One upright arm is wanted for the end of a sliding table in a tray-folding station. Datum: tray centre at bed level, y outward, z up.

It bolts flat to two end faces that lie in one plane. The table has M6 threads at y = 250 and 320, z = 41. A ledge under the tray's side wall, which this arm supports, has them at y = 163 and 191, z = -7.5.

It also holds one end of a 40 mm roller at y = 170.2, z = 25, in a 6001 bearing (28 mm outside, 8 mm wide) seated from that same plane. On top, at z = 153, lies the lip of a sheet guide with an M5 screw at y = 185. The guide's back runs down at y = 161, below a 45° bevel.

The ledge presses down with 320 N. From z = 54 to 58 a fixed plate passes 13.2 mm outside the bolting plane. 120 a year.

One flat plate can reach all four neighbours, so the arm is a profile milled from 6061 tooling plate.

It is 12 mm thick. That takes the 8 mm bearing seat and leaves a 4 mm shoulder behind it, with a 24 mm hole through, and it clears the fixed plate by 1.2 mm. The seat is reamed 0.02 mm under the bearing's size, for a light press fit. In front of the bearing 4 mm of wall remains.

A narrow upright from y = 161 to 193 backs the sheet guide, with a matching 45° bevel at its top. The M5 thread for the guide's lip goes down into the edge.

The lower edge slopes up toward the table screws. At the first of these the arm is still about 52 mm deep. 320 N at 73 mm is 23 N m, or some 6 N/mm² beside the screw hole, so the positions of the neighbours set the shape, not strength.

The model, in FreeCAD:

```python
"""Left roller arm, drawn flat: x is the brief's y, y is the brief's z, and the face at z = 12 is the bolting plane."""

import math
import FreeCAD as App
import Part
from FreeCAD import Vector

UP = Vector(0, 0, 1)
DOWN = Vector(0, 0, -1)
FRONT = Vector(0, -1, 0)
BOX_W = 300
BOARD_GAP = 0.2
SHAFT_Z = 160
SIDE_GUIDE_T = 3
SIDE_GUIDE_Y = BOX_W / 2 + 8
SIDE_GUIDE_Z1 = SHAFT_Z - 4
SIDE_GUIDE_BEVEL = 15
SIDE_GUIDE_LIP = 35
BED_W = 280
SLIDE_T = 12
SLIDE_TOP = 47
ROLLER_D, ROLLER_Z, ROLLER_ARM_T = 40, 25, 12
ROLLER_Y, ROLLER_ARM_SCREW_YS = BOX_W / 2 + BOARD_GAP + ROLLER_D / 2, (250, 320)
LEDGE_Y, LEDGE_W, LEDGE_T, LEDGE_SCREW_YS = BED_W / 2 + 0.5, 60, 15, (163, 191)
BEARING_GRIP = 0.02  # interference of a ball bearing in its aluminium housing
PITCH = {3: 0.5, 4: 0.7, 5: 0.8, 6: 1, 8: 1.25, 10: 1.5, 12: 1.75, 14: 2, 16: 2}
TAP_DRILL = {3: 2.5, 4: 3.3, 5: 4.2, 6: 5, 8: 6.8, 10: 8.5, 12: 10.2, 14: 12, 16: 14}
CLEARANCE = {3: 3.4, 4: 4.5, 5: 5.5, 6: 6.6, 8: 9, 10: 11, 12: 13.5}


def plain(d, points, depth, along=DOWN):
    return [Part.makeCylinder(d / 2, depth, p, along) for p in points]


def clear(size, points, depth, along=DOWN):
    return plain(CLEARANCE[size], points, depth, along)


def tapped(size, points, depth, along=DOWN):
    """A blind tapped hole; the drill runs on past the tap."""
    return plain(size, points, depth, along) + plain(TAP_DRILL[size], points, depth + 3 * PITCH[size], along)


def outline(points):
    """A polygon with rounded corners; the third number in a point is that corner's own radius."""
    corners = [Vector(x, y, 0) for x, y, r in points]
    arcs = []
    for i, (x, y, r) in enumerate(points):
        corner = corners[i]
        before = (corners[i - 1] - corner).normalize()
        after = (corners[(i + 1) % len(corners)] - corner).normalize()
        half = before.getAngle(after) / 2
        setback = r / math.tan(half)
        middle = (before + after).normalize() * (r / math.sin(half) - r)
        arcs.append((corner + before * setback, corner + middle, corner + after * setback))
    edges = []
    for i, (start, middle, end) in enumerate(arcs):
        edges.append(Part.Arc(start, middle, end).toShape())
        edges.append(Part.LineSegment(end, arcs[(i + 1) % len(arcs)][0]).toShape())
    return Part.Face(Part.Wire(edges))


def plate(shape, t, holes):
    """A flat piece on z = 0."""
    return shape.extrude(Vector(0, 0, t)).cut(holes).removeSplitter()


ROLLER_BEARING_D, ROLLER_BEARING_W = 28, 8  # bearing 6001
SIDE_GUIDE_SEAT, SIDE_GUIDE_SCREW_Y = SIDE_GUIDE_Z1 - SIDE_GUIDE_T, SIDE_GUIDE_LIP - 8


def roller_arm_holes():
    """The bearing sits in the top face, which looks toward the roller."""
    seat = [Vector(ROLLER_Y, ROLLER_Z, ROLLER_ARM_T)]
    screws = [Vector(x, SLIDE_TOP - SLIDE_T / 2, 0) for x in ROLLER_ARM_SCREW_YS]
    screws += [Vector(x, -LEDGE_T / 2, 0) for x in LEDGE_SCREW_YS]
    bolts = clear(6, screws, ROLLER_ARM_T, UP)
    guide = tapped(5, [Vector(SIDE_GUIDE_Y + SIDE_GUIDE_SCREW_Y, SIDE_GUIDE_SEAT, ROLLER_ARM_T / 2)], 12, FRONT)
    return bolts + guide + plain(ROLLER_BEARING_D - 4, seat, ROLLER_ARM_T) + plain(ROLLER_BEARING_D - BEARING_GRIP, seat, ROLLER_BEARING_W)


holes = roller_arm_holes()

nose, tail, top = ROLLER_Y - 18, ROLLER_ARM_SCREW_YS[1] + 12, SLIDE_TOP + 4
face, back, bevel = SIDE_GUIDE_Y + SIDE_GUIDE_T, SIDE_GUIDE_Y + SIDE_GUIDE_LIP, SIDE_GUIDE_BEVEL + 1
points = [(nose, -LEDGE_T - 2, 5), (LEDGE_Y + LEDGE_W + 5, -LEDGE_T - 2, 20), (tail, SLIDE_TOP - SLIDE_T - 6, 5), (tail, top, 5), (back, top, 15),
          (back, SIDE_GUIDE_SEAT, 2), (face + bevel, SIDE_GUIDE_SEAT, 2), (face, SIDE_GUIDE_SEAT - bevel, 2), (face, top + 20, 15), (nose, top - 10, 15)]

result = plate(outline(points), ROLLER_ARM_T, holes)
Part.show(result)
```
